Each upright of a travelling gantry is a slotted post, 160 mm wide, on a foot 170 mm wide, and a quick stop bends it with about 405 N·m at the foot. This plate stiffens the post's rear face and ties two upright ribs to it; 400 are needed a year. From the foot's top and the post's middle, the post takes M6 slot nuts at ±60 at any height, the ribs stand at ±40 with M5 threads 90 and 330 mm up, and a beam crosses from 510 mm upward; two cable clamps need M3 threads at ±23, at heights 90 and 300, and an earth wire needs an M5 thread at (60, 160).

The post alone is only as deep as its own section, so the plate's job is to pass the bending into the ribs. I cut it by laser from 6061-T6, 12 mm thick, then mill and drill it and anodise it black. The M5 earth thread and a 16 mm circle round it on the outer face are masked and stay bare, as the anodising would insulate the earth wire's lug.

It is 405 mm high, well under the beam, and 170 wide like the foot; the lowest 55 mm narrow to 144. Six M6 screws in rows at 37, 237 and 380 mm hold it to the post. If the ribs took all the bending, the outer rows would each take 405 / 0.343 = 1.2 kN, or 0.6 kN a screw.

The rib screws enter from the post's side and are sunk there, so the plate still lies flat on the post. The post screws are sunk on the outside, where cables climb. The clamps' M3 threads are blind, 7.5 mm deep.

CAD program (build123d, mm):

```python
"""Rear plate, lying flat: x runs across from the post's middle, y up the post from the foot's top, and z outward from the post's rear face."""

from typing import NamedTuple
from build123d import *

UP = (0, 0, 1)
DOWN = (0, 0, -1)
PITCH = {3: 0.5, 4: 0.7, 5: 0.8, 6: 1, 8: 1.25}
CORE = {3: 2.5, 4: 3.3, 5: 4.2, 6: 5, 8: 6.8}
CLEAR = {3: 3.4, 4: 4.5, 5: 5.5, 6: 6.6, 8: 9}
SINK = {3: 6.5, 4: 8, 5: 9.5, 6: 11, 8: 14}
POINT = 0.3  # height of a drill's point, by its diameter
PIN_LEAD_IN = 0.3
WIDTH = 170
POST_PITCH = 40
PLATE_T, PLATE_R, PLATE_WAIST, PLATE_WAIST_H = 12, 8, 144, 55
REAR_H, REAR_ROWS, REAR_CLAMPS = 405, (37, 237, 380), (90, 300)
REAR_GUSSET_SCREWS = (90, 330)
UPRIGHT_EARTH = (60, 160)
X_CHAIN_W = 66


class Holes(NamedTuple):
    """Like holes: their mouths, the way into the metal, size and depth."""
    spots: list
    way: tuple
    d: float
    depth: float
    kind: str = "plain"  # or "tapped", "reamed"
    through: bool = True
    sink: tuple = None  # counterbore: diameter, depth

    @property
    def core(self):
        return {"plain": self.d, "tapped": CORE.get(self.d), "reamed": round(self.d - 0.2, 1)}[self.kind]

    @property
    def drilled(self):
        """Depth of the drill's full diameter in a blind hole."""
        return self.depth + {"plain": 0, "tapped": 2 * PITCH.get(self.d, 0), "reamed": 0.5}[self.kind]


def tapped(spots, way, size, depth, through=False):
    return Holes(spots, way, size, depth, "tapped", through)


def bolted(spots, way, size, depth, sunk=0):
    return Holes(spots, way, CLEAR[size], depth, sink=(SINK[size], sunk) if sunk else None)


def facing(spot, z):
    return Plane(origin=spot, z_dir=z).location


def both(points):
    """The points and their mirror images about the second axis."""
    return [(s * a, b) for a, b in points for s in (1, -1)]


def level(points, z):
    return [(a, b, z) for a, b in points]


def mirrored(half):
    """A whole outline from its right half."""
    return half + [(-p[0], *p[1:]) for p in reversed(half) if p[0]]


def outline(points):
    """A face through (x, y) or (x, y, corner radius)."""
    with BuildSketch() as shape:
        with BuildLine():
            Polyline(*[p[:2] for p in points], close=True)
        make_face()
        for x, y, radius in [p for p in points if len(p) == 3]:
            fillet(shape.vertices().sort_by_distance((x, y, 0))[0], radius)
    face = shape.sketch.face()
    return face if face.normal_at().Z > 0 else -face


def turned(points):
    """A solid of revolution about z through (diameter, z)."""
    with BuildPart() as body:
        revolve(Plane.XZ * outline([(d / 2, z) for d, z in points]), Axis.Z)
    return body.part


def drill(table):
    """Cuts a table of holes into the part that is being built."""
    for holes in table.values():
        mouth = [(holes.sink[0], 0), (holes.sink[0], -holes.sink[1]), (holes.d, -holes.sink[1])] if holes.sink else [(holes.d, 0)]
        if holes.kind == "reamed":
            mouth = [(holes.d + 2 * PIN_LEAD_IN, 0), (holes.d, -PIN_LEAD_IN)]
        if holes.through and holes.kind == "reamed":
            end = [(holes.d, PIN_LEAD_IN - holes.depth), (holes.d + 2 * PIN_LEAD_IN, -holes.depth), (0, -holes.depth)]
        elif holes.through:
            end = [(holes.d, -holes.depth), (0, -holes.depth)]
        else:
            step = [] if holes.kind == "plain" else [(holes.d, -holes.depth), (holes.core, -holes.depth)]
            end = step + [(holes.core, -holes.drilled), (0, -holes.drilled - POINT * holes.core)]
        tool = turned([(0, 0), *mouth, *end])
        with Locations(*[facing(spot, -Vector(holes.way)) for spot in holes.spots]):
            add(tool, mode=Mode.SUBTRACT)


def chain_end_spots(width, x=0, y=0):
    return [(x, y + s * (width / 2 - 10)) for s in (1, -1)]


POST_SLOTS = [k * POST_PITCH for k in (-1.5, -0.5, 0.5, 1.5)]


def upright_outline(height):
    return outline(mirrored([(PLATE_WAIST / 2, 0), (PLATE_WAIST / 2, PLATE_WAIST_H, 5.5), (WIDTH / 2, PLATE_WAIST_H, 7), (WIDTH / 2, height, PLATE_R)]))


def upright_holes(columns, rows, gusset_rows):
    return {"post": bolted([(x, y, PLATE_T) for x in columns for y in rows], DOWN, 6, PLATE_T, 6.5), "gussets": bolted(level(both([(POST_PITCH, y) for y in gusset_rows]), 0), UP, 5, PLATE_T, 5.5)}


REAR_PLATE_HOLES = upright_holes(POST_SLOTS[::3], REAR_ROWS, REAR_GUSSET_SCREWS) | {
    "cable clamps": tapped([(x, y, PLATE_T) for row in REAR_CLAMPS for y, x in chain_end_spots(X_CHAIN_W, row)], DOWN, 3, 7.5),
    "earth": tapped([(*UPRIGHT_EARTH, PLATE_T)], DOWN, 5, PLATE_T, True)}
shape = upright_outline(REAR_H)
thickness = PLATE_T
holes = REAR_PLATE_HOLES

with BuildPart() as flat:
    extrude(shape, amount=thickness, dir=UP)
    drill(holes)

result = flat.part
```
